A drone of up to 63 kg lands on two level skids of 20 mm tube, each 590 mm long. We want something soft at all four skid ends that meets the ground first, 1,200 a year.

Measured from the skid's middle, a metal leg fitting ends at 138 mm and the tube at 295 mm. The fitting's underside lies about 14 mm below the tube's axis and must stay off hard ground in a normal landing. Each end bears 155 N when the drone stands level, and 309 N if one side comes down first.

The ground is stubble, gravel or concrete, often wet with spray. Worn ones are replaced on the farm, so they should change without tools or glue. The tube's end has a small plug no wider than the tube.

The simplest thing that changes by hand is a foam tube that grips by its own stretch. Its bore is 18 mm on a 20 mm skid, so it needs no glue or clip, and it pushes on over the end plug. The foam must be closed-cell: an open one would soak up spray, which then gets on the hands that change it.

The outside is 44 mm. That holds the skid's axis 22 mm above the ground and the leg fitting about 8 mm clear, which is the travel the foam has before metal touches. How far it sinks under 309 N depends on the grade and has to be tried.

A length of 148 mm fills the free end of the skid, from 147 mm out to the tube's end, and stops 9 mm short of the fitting. The long footprint spreads the load on soft soil. Bought foam tube sawn to length needs no mould, and being round, it can be turned to a fresh side when it wears.

The model, in CadQuery:

```python
"""Skid sleeve. The origin is on the skid's axis at the sleeve's inner end, 147 mm from the skid's middle; z runs out to the tube's end."""

import cadquery as cq

FOAM_D = 44
FOAM_BORE = 18
FOAM_L = 148

result = cq.Workplane("XY").circle(FOAM_D / 2).circle(FOAM_BORE / 2).extrude(FOAM_L)
```
